Toy car wheel, free-running, fitted by the child who builds the car. Depths are from the wheel's outer face, inward along its axis.

- Axle: smooth 2 mm steel, its end at a depth of 2.5. The wheel must stop there by itself and stay on.
- Pushed on by hand, at no more than 100 N.
- The axle turns in a wooden rail whose outer face is at 12. Leave 0.7 between wheel and rail.
- The floor is 15.5 below the axis.
- The deck's edge overhangs from a depth of 8.5 inward, 16 above the axis.
- Load: 25 N when a hand leans on the car.
- It should look like a car's wheel and tyre, and be light.
- Smooth indoor floors.
- 200,000 a year.

At 200,000 a year a mould pays, and it gives tyre, spokes and hub in one shot of black PP.

The wheel is 31 across and 9 wide, with a hub that runs in to 11.3 and so leaves the 0.7 of play. The bore is blind, so the axle bottoms at the right depth. It narrows from 2.15 to 2.05 as a guide, and only the last 3 mm, at 1.95, grips. I expect about 80 N to seat it, to be tested.

The mould parts in mid-tread. Four staggered rows of blocks step down from there: the outer rows lie 0.25 lower and the tread drafts by 1 degree, so both halves draw and the wheel rolls on its middle rows.

To save plastic and avoid sink marks, the tyre is hollow from behind, with ten small ribs inside. Five V-shaped spokes, 3 deep, and a dished web 1.1 thick join it to the hub.

The part in FreeCAD (millimetres):

```python
"""Wheel. The spoked face lies on z = 0, the hub points to -z. The tread steps down from its middle, so that it draws."""

import math

import FreeCAD as App
import Part
from FreeCAD import Vector

WIDTH = 70
RAIL_SPAN = 46
WHEEL_D, WHEEL_W = 31, 9
WHEEL_R = WHEEL_D / 2
AXLE_L = 65
SIDE_PLAY = 0.7  # between hub and rail
DRAFT = 1
TREAD_BLOCKS, TREAD_GROOVE, TREAD_DEPTH, TREAD_STEP, TREAD_ROW = 60, 0.4, 0.2, 0.25, 1.8
TREAD_SLANT, TREAD_EDGE, SHOULDER_R = 25, 0.6, 1.2
TREAD_MID = -(WHEEL_W + TREAD_EDGE) / 2
BEAD_R, BEAD_DROP = 13.5, 0.2
TYRE_WALL = 1.6  # hollow from behind
BACK_RIBS, BACK_RIB_W, BACK_RIB_H = 10, 0.8, 0.6  # inside the tyre
RING_R, RING_IN_R, RIB_H = 12.4, 11.4, 3
PETALS = 5
PETAL = [(3.7, 1.2), (8.3, 3.6), (12.4, 6.1)]  # one flank of a V spoke, from its tip out to the ring
POCKET = [(4.8, 0.7), (12, 4.2)]  # one flank of the pocket in it
PETAL_TIP_R, POCKET_R, NIB_R, WINDOW_R = 1.5, 0.7, 0.55, 0.4
WEB_FLAT_R, WEB_R, WEB_TOP, WEB_T = 3.4, 9, -0.9, 1.1
BUTTON_D, BUTTON_H, BUTTON_EYE = 3, 0.4, 1.6
HUB_D, HUB_BLEND = 4.4, 0.8
PUSH_BORE, PUSH_GRIP_L, BORE_GUIDE, BORE_MOUTH, BORE_LEAD = 1.95, 3, 2.05, 2.15, 0.3
HUB_END = -(WIDTH / 2 - RAIL_SPAN / 2 - SIDE_PLAY)
BORE_END = -(WIDTH - AXLE_L) / 2
AXIS = Vector(0, 0, 1)


def both_flanks(points):
    """A closed outline from one flank and its mirror image about x."""
    return [(x, -y) for x, y in points] + points[::-1]


def lean(height, draft=DRAFT):
    return height * math.tan(math.radians(draft))


def turned(points):
    """A solid of revolution from half a section in x and z. A third number in a point is the radius of that corner."""
    corners = []
    for before, (x, z, *radius), after in zip(points[-1:] + points[:-1], points, points[1:] + points[:1]):
        corner = Vector(x, 0, z)
        if radius:
            back = (Vector(before[0], 0, before[1]) - corner).normalize()
            ahead = (Vector(after[0], 0, after[1]) - corner).normalize()
            half = back.getAngle(ahead) / 2
            start = corner + back * (radius[0] / math.tan(half))
            end = corner + ahead * (radius[0] / math.tan(half))
            middle = corner + (back + ahead).normalize() * (radius[0] / math.sin(half) - radius[0])
            corners.append([start, middle, end])
        else:
            corners.append([corner])
    edges = []
    for before, corner in zip(corners[-1:] + corners[:-1], corners):
        edges.append(Part.LineSegment(before[-1], corner[0]).toShape())
        if len(corner) == 3:
            edges.append(Part.Arc(*corner).toShape())
    return Part.Face(Part.Wire(edges)).revolve(Vector(0, 0, 0), AXIS, 360)


def polar(shape, count, start=0):
    """Copies of a shape, evenly spaced about z."""
    return [shape.rotated(Vector(0, 0, 0), AXIS, start + i * 360 / count) for i in range(count)]


def plate(points):
    """An outline extruded from z = 0 down by the height of the spokes."""
    corners = [Vector(x, y, 0) for x, y in points]
    return Part.Face(Part.makePolygon(corners + corners[:1])).extrude(Vector(0, 0, -RIB_H))


def uprights(shape):
    """The edges of a plate that run from its top to its bottom."""
    return [e for e in shape.Edges if abs(e.CenterOfMass.z + RIB_H / 2) < 0.01]


def drafted_bar(length, width, z, reach, spread):
    """A bar that starts at z and goes on by reach, while each side moves out by spread."""
    ends = []
    for height, grow in ((z, 0), (z + reach, spread)):
        x, y = length / 2 + grow, width / 2 + grow
        corners = [Vector(-x, -y, height), Vector(x, -y, height), Vector(x, y, height), Vector(-x, y, height)]
        ends.append(Part.makePolygon(corners + corners[:1]))
    return Part.makeLoft(ends, True, True)


def push_on_bore(mouth, floor):
    """Half a section of a push-on bore along +z, from its mouth to where the shaft bottoms."""
    grip = floor - BORE_LEAD - PUSH_GRIP_L
    return [(BORE_MOUTH / 2 + BORE_LEAD, mouth), (BORE_MOUTH / 2, mouth + BORE_LEAD), (BORE_GUIDE / 2, grip - BORE_LEAD), (PUSH_BORE / 2, grip), (PUSH_BORE / 2, floor)]


def tyre_section(drop):
    """Half a section of the tyre, lying this far under the outer rows of the tread."""
    crown = WHEEL_R - TREAD_STEP - drop
    edge = crown - lean(WHEEL_W / 2)
    shoulder = SHOULDER_R - drop
    return [(BEAD_R, drop - WHEEL_W), (edge, drop - WHEEL_W, shoulder), (crown, TREAD_MID), (edge, -TREAD_EDGE - drop, shoulder), (BEAD_R, -BEAD_DROP - drop)]


def tread_grooves(radius, length, slant, reach, start):
    """One row of drafted grooves, from the middle of the tread outward by reach."""
    groove = drafted_bar(length, TREAD_GROOVE, TREAD_MID, reach, lean(abs(reach)))
    groove.rotate(Vector(0, 0, 0), AXIS, slant)
    groove.translate(Vector(radius, 0, 0))
    return polar(groove, TREAD_BLOCKS, start)


stagger = 180 / TREAD_BLOCKS

# outer rows: blocks that run over the shoulders into slanted ribs on the side walls
wheel = turned(tyre_section(0))
for side, start in ((1, 0), (-1, stagger)):
    wheel = wheel.cut(tread_grooves((BEAD_R + WHEEL_R) / 2 + TREAD_STEP, WHEEL_R - BEAD_R, side * TREAD_SLANT, -side * TREAD_MID, start))

# the carcass under them, with bead and a disc for ring and spokes; it is hollow from behind
carcass = turned([(0, 0), (0, -RIB_H), (RING_R, -RIB_H), (RING_R + lean(RIB_H), -TYRE_WALL), (BEAD_R - lean(WHEEL_W), -TYRE_WALL),
                  (BEAD_R, -WHEEL_W), *tyre_section(TREAD_STEP), (BEAD_R, -BEAD_DROP), ((RING_R + BEAD_R) / 2, -BEAD_DROP),
                  (RING_R, -TREAD_EDGE), (RING_R, 0)])
wheel = wheel.fuse(carcass)

# two staggered middle rows
inner, edge = (BEAD_R + WHEEL_R) / 2, WHEEL_R - lean(TREAD_ROW)
rows = turned([(inner, TREAD_MID - TREAD_ROW), (edge, TREAD_MID - TREAD_ROW), (WHEEL_R, TREAD_MID),
               (edge, TREAD_MID + TREAD_ROW), (inner, TREAD_MID + TREAD_ROW)])
for side, start in ((1, stagger), (-1, 0)):
    rows = rows.cut(tread_grooves(WHEEL_R, 2 * TREAD_DEPTH, 0, side * TREAD_ROW, start))
wheel = wheel.fuse(rows)

# V spokes with rounded tips, each round a pocket with a nib, blended into the ring
petal = plate(both_flanks(PETAL))
petal = petal.makeFillet(PETAL_TIP_R, [e for e in uprights(petal) if e.CenterOfMass.x < PETAL[0][0] + 0.1])

disc = Part.makeCylinder(RING_IN_R, RIB_H, Vector(0, 0, -RIB_H))
pocket = plate(both_flanks(POCKET)).common(disc)
pocket = pocket.makeFillet(POCKET_R, [e for e in uprights(pocket) if abs(e.CenterOfMass.y) > 0.1])
pocket = pocket.cut(Part.makeCylinder(NIB_R, RIB_H, Vector(RING_IN_R - NIB_R / 2, 0, -RIB_H)))

star = disc.cut(polar(petal, PETALS))
star = star.makeFillet(WINDOW_R, [e for e in uprights(star) if math.hypot(e.CenterOfMass.x, e.CenterOfMass.y) > RING_IN_R - WINDOW_R])
wheel = wheel.cut([star] + polar(pocket, PETALS))

# ribs inside the tyre
rib = drafted_bar(2 * BACK_RIB_H, BACK_RIB_W, -TYRE_WALL, 2 * TYRE_WALL - WHEEL_W, -lean(WHEEL_W - 2 * TYRE_WALL, DRAFT / 2))
rib.translate(Vector(BEAD_R, 0, 0))
wheel = wheel.fuse(polar(rib, BACK_RIBS))

# dished web, centre button and hub; ten windows stay open between web and ring
button, under = WEB_TOP + BUTTON_H, WEB_TOP - WEB_T
web = turned([(0, button), (BUTTON_EYE / 4, button), (BUTTON_EYE / 2, WEB_TOP + BUTTON_H / 2), ((BUTTON_EYE + BUTTON_H) / 2, button),
              ((BUTTON_D - BUTTON_H) / 2, button), (BUTTON_D / 2, WEB_TOP), (WEB_FLAT_R, WEB_TOP), (WEB_R, WEB_T - RIB_H), (WEB_R, -RIB_H),
              (WEB_FLAT_R, under), (HUB_D / 2 + lean(WHEEL_W), under, HUB_BLEND), (HUB_D / 2, HUB_END),
              *push_on_bore(HUB_END, BORE_END), (0, BORE_END)])
wheel = wheel.fuse(web)

result = wheel.removeSplitter()
Part.show(result)
```
